In each tower of a positioning stage, this piece rides on a level slide and carries a second, sloping guide. Datum: middle of the top face of the rail below; x outward, y along the slide, mm.
- Below: a rail 8.2 wide, 30 long in y. Two M1.6 screws enter 2.3 deep at (-1.85, ±10), and two 2 mm dowels 2.8 deep at (1.85, ±10).
- Fixed rails on both sides stand level with the datum; the piece moves ±10.5 over them.
- Screws in one fixed rail, at x -6.65, must be reached from above with a 2.2 driver before the guide is fitted.
- Above: a guide bed, 17 wide, on a slope rising outward at 30°. Its middle lies at x -5, z 2.3.
- From there, up the slope and across: M1.6 screws at (5.5, 2.8), (11, -2.8); 2 mm dowels at (2.5, -3.2), (12, 3.2).
- Load: 2 N down, 2 N sideways. 240 a year.

One solid wedge joins the two slides, since every extra joint would add an angle error. It is 6061-T6: the outline is milled upright, the ramp and its holes on an angle plate, and the rail pad from below.

The pad is 8.2 wide and stands 0.3 proud, so the wedge touches only its own rail and clears the fixed ones by 0.3. The dowel holes are a press fit and set the direction; the screws only clamp.

The tip stops at x -5.5. That is 1.15 from the fixed rail's screws, just enough for a driver of radius 1.1. The back ends at x 8.5, where the ramp is about 10 high.

The ramp is full height over the bed's 17 width only. Both flanks lie 0.7 lower and widen the piece to 30, which gives the rail screws and dowels at y ±10 their metal. Three spare M1.6 threads are in the back, and small blind holes in the flanks.

CAD program (build123d, mm):

```python
"""Wedge. Carriage of the tangential slide; +x points outward."""

import math
from build123d import *

PITCH = {1.6: 0.35, 2: 0.4, 2.5: 0.45, 3: 0.5, 4: 0.7}
DRILL_ANGLE = 140
BASE_H = 7
SLIDE_L, SLIDE_W, BED_H, CARRIAGE_H, WING_GAP = 30, 17, 4, 3, 0.3
RAIL_W, RAIL_H, RAIL_PITCH = 4.1, 4, 10
RAIL_HOLE_Y = 1.85
END_TAP = (2.4, 3)
DOWEL_D = 2
DOWEL_DRILL = 1.8
TANGENT_R = 44.5
RADIAL_Z = BASE_H + BED_H
CROSS_H = CARRIAGE_H + BED_H
TANGENT_Z = RADIAL_Z + RAIL_H + WING_GAP + CROSS_H
RAMP, RAMP_R, RAMP_Z = 30, 39.5, 28.6  # middle of the guide bed's underside
WEDGE_TIP, WEDGE_STEP, WEDGE_HOLES_Y, WEDGE_HOLE_Z = 5.5, 0.7, (-13.3, 0, 13.3), 3
FLANK_HOLES_X, FLANK_HOLE_Y, FLANK_HOLE_D, FLANK_HOLE_DEPTH = (10, 13.3), 9.5, 1.2, 1.5  # beside the guide bed
GUIDE_SCREWS, GUIDE_DOWELS = [(5.5, 2.8), (11, -2.8)], [(2.5, -3.2), (12, 3.2)]  # uncovered with the guide run down
GUIDE_TAP, GUIDE_DOWEL_HOLE = (3.7, 4.3), (2.2, 2.8)
UP = (Align.CENTER, Align.CENTER, Align.MIN)
DOWN = (Align.CENTER, Align.CENTER, Align.MAX)
FLIP = Rot(180, 0, 0)
ON_WEDGE = Pos(TANGENT_R, 0, TANGENT_Z + RAIL_H)
ON_RAMP = Pos(RAMP_R, 0, RAMP_Z) * Rot(0, -RAMP, 0)
RAMP_IN_WEDGE = ON_WEDGE.inverse() * ON_RAMP
CENTRE_SCREWS, CENTRE_DOWELS = ([(x, y) for x in (-RAIL_PITCH, RAIL_PITCH)] for y in (RAIL_HOLE_Y, -RAIL_HOLE_Y))
WEDGE_SCREWS, WEDGE_DOWELS = ([(-y, x) for x, y in row] for row in (CENTRE_SCREWS, CENTRE_DOWELS))
FLANK_HOLES = [(x, side * FLANK_HOLE_Y) for side in (-1, 1) for x in FLANK_HOLES_X]


def bored(d, depth):
    Cylinder(d / 2, depth, align=DOWN, mode=Mode.SUBTRACT)


def drilled(d, depth):
    bored(d, depth)
    point = d / 2 / math.tan(math.radians(DRILL_ANGLE / 2))
    with Locations((0, 0, -depth)):
        Cone(0, d / 2, point, align=DOWN, mode=Mode.SUBTRACT)


def tapped(m, thread, drill):
    bored(m, thread)
    drilled(m - PITCH[m], drill)


def reamed(d, ream, drill):
    bored(d, ream)
    drilled(DOWEL_DRILL, drill)


def ramp_height(x, drop=0):
    """Height of the wedge at x, on the plane that lies so far under the guide bed."""
    origin = RAMP_IN_WEDGE.position
    return origin.Z + (x - origin.X) * math.tan(math.radians(RAMP)) - drop / math.cos(math.radians(RAMP))


tip, back = -WEDGE_TIP, SLIDE_W / 2
with BuildPart() as wedge:
    for drop, width in ((WEDGE_STEP, SLIDE_L), (0, SLIDE_W)):
        with BuildSketch(Plane.XZ):
            Polygon((tip, WING_GAP), (back, WING_GAP), (back, ramp_height(back, drop)), (tip, ramp_height(tip, drop)), align=None)
        extrude(amount=width / 2, both=True)
    Box(2 * RAIL_W, SLIDE_L, WING_GAP, align=UP)
    with Locations(*[Pos(*p) * FLIP for p in WEDGE_SCREWS]):
        bored(1.6, ramp_height(back))
    with Locations(*[Pos(*p) * FLIP for p in WEDGE_DOWELS]):
        bored(DOWEL_D, ramp_height(back))
    with Locations(*[Pos(back, y, WEDGE_HOLE_Z) * Rot(0, 90, 0) for y in WEDGE_HOLES_Y]):
        tapped(1.6, *END_TAP)
    with Locations(RAMP_IN_WEDGE):
        with Locations(*GUIDE_SCREWS):
            tapped(1.6, *GUIDE_TAP)
        with Locations(*GUIDE_DOWELS):
            reamed(DOWEL_D, *GUIDE_DOWEL_HOLE)
        with Locations(*[(x, y, -WEDGE_STEP) for x, y in FLANK_HOLES]):
            drilled(FLANK_HOLE_D, FLANK_HOLE_DEPTH)

result = wedge.part
```
